This member carries the linear drive of a benchtop sampler and stiffens its plastic deck, which lies on top of it. 300 a year; acid fumes.

Datum: underside; x along the travel, y back, mm.
- Rail below: 15 wide, 588 long, centred at (5,50); fifteen M3 screws at 40 pitch.
- Three drive supports hang at x = -304, -253 and 304: M4 at y = 82 and 100, 3 mm dowels at y = 75 and 107. Their shared screw axis must lie parallel to the rail.
- Legs below, 10 x 15, one M4 each: (-295,50) and (305,50), long side along y; (-265,120) and (207,120), long side along x.
- Deck: M4 from below at x = -285, -95, 95, 275, with y = 72 and 113. It is polypropylene and grows with heat.
- Sensor: M3 at (-222,81.5) and (-222,100.5).
- Loads: 40 N spread, 19 N moving.
- Keep y below 35 free for drips.

Stiffness and a true rail seat call for metal: a 6061 plate, milled and black anodised against fumes. It measures 621 x 89 x 10 and starts at y = 38.

Over the 600 mm between the outer legs, I = 89 x 10³/12 = 7,400 mm⁴. The spread load bends it 0.22 mm and the moving one 0.17, about 0.4 in all.

A groove 15.1 wide and 1 deep runs the full length and seats the rail. The two end legs fit the same groove and so can't turn; the back legs have seats of their own. Groove and dowel holes are cut in one set-up, which makes rail and screw parallel.

The deck lies on top, so the screws of supports and legs sink into 4.5 mm counterbores. Two deck screws at the left have round holes. The other six have slots 8 long, which allow 2 mm each way; the deck outgrows the plate by about 1.2 mm over 560 mm and 20 K.

The part in CadQuery (millimetres):

```python
"""Spine. Stands on four legs and carries rail, lead screw and the back half of the deck; z = 0 is its underside."""

import cadquery as cq

CLEAR = {2.5: 2.9, 3: 3.4, 4: 4.5, 5: 5.5, 6: 6.6}
DOWEL_PRESS = 2.98
DECK_L = 770
TRAVEL = (-240, 250)
SPINE_X, SPINE_Y, SPINE_T = (-309, 312), (38, 127), 10
SPINE_SCREW_X, SPINE_SCREW_Y, SPINE_SLIP = (-285, -95, 95, 275), (72, 113), 3
SPINE_SCREWS = [(x, y) for x in SPINE_SCREW_X for y in SPINE_SCREW_Y]
RAIL_Y = 50
RAIL_W = 15
RAIL_PITCH = 40
RAIL_SEAT = 1
RAIL_X = sum(TRAVEL) / 2
RAIL_HOLES = [(RAIL_X + RAIL_PITCH * k, RAIL_Y) for k in range(-7, 8)]
PAD_W = 80
BUFFER = (15, 10)
LEG = (10, RAIL_W)
BACK_LEG_X = (-265, 207)
BACK_LEG_Y = 120
STOP_LEGS = [(x + i * (PAD_W / 2 + BUFFER[1] + LEG[0] / 2), RAIL_Y) for i, x in zip((-1, 1), TRAVEL)]
BACK_LEGS = [(x, BACK_LEG_Y) for x in BACK_LEG_X]
LEGS = STOP_LEGS + BACK_LEGS
SCREW_Y = 91
BLOCK_T = 16
FIXED_X, FLOAT_X = -261, SPINE_X[1]  # outer faces of the bearing blocks
MOTOR_PLATE_T = 10
HANGER_X = (SPINE_X[0] + MOTOR_PLATE_T / 2, FIXED_X + BLOCK_T / 2, FLOAT_X - BLOCK_T / 2)
HANGER_SCREW = 9
HANGER_DOWEL = 16
HANGER_SINK = 4.5
HOME_AT = (-222, SCREW_Y)
HOME_HOLES = 19
LOW = (True, True, False)
HANGER_SCREWS = [(x, SCREW_Y + i * HANGER_SCREW) for x in HANGER_X for i in (-1, 1)]
HANGER_DOWELS = [(x, SCREW_Y + i * HANGER_DOWEL) for x in HANGER_X for i in (-1, 1)]
HOME_SCREWS = [(HOME_AT[0], HOME_AT[1] + i * HOME_HOLES / 2) for i in (-1, 1)]

rail_seat = cq.Workplane("XY").moveTo(0, RAIL_Y).box(DECK_L, RAIL_W + 0.1, RAIL_SEAT, centered=LOW)
leg_seats = (
    cq.Workplane("XY")
    .pushPoints(BACK_LEGS)
    .slot2D(LEG[1] + 1 + LEG[0] + 0.1, LEG[0] + 0.1)
    .extrude(RAIL_SEAT)
)
# slots let the plastic deck grow
deck_slots = cq.Workplane("XY").pushPoints(SPINE_SCREWS[2:]).slot2D(SPINE_SLIP + 5, 5).extrude(SPINE_T)

spine = (
    cq.Workplane("XY")
    .moveTo(sum(SPINE_X) / 2, sum(SPINE_Y) / 2)
    .box(SPINE_X[1] - SPINE_X[0], SPINE_Y[1] - SPINE_Y[0], SPINE_T, centered=LOW)
    .cut(rail_seat)
    .cut(leg_seats)
    .cut(deck_slots)
    .faces(">Z")
    .workplane(origin=(0, 0, SPINE_T))
    .pushPoints(RAIL_HOLES + HOME_SCREWS)
    .hole(3)
    .pushPoints(HANGER_DOWELS)
    .hole(DOWEL_PRESS)
    .pushPoints(SPINE_SCREWS[:2])
    .hole(CLEAR[4])
    .pushPoints(HANGER_SCREWS + LEGS)
    .cboreHole(CLEAR[4], 8, HANGER_SINK)
)

result = spine
```
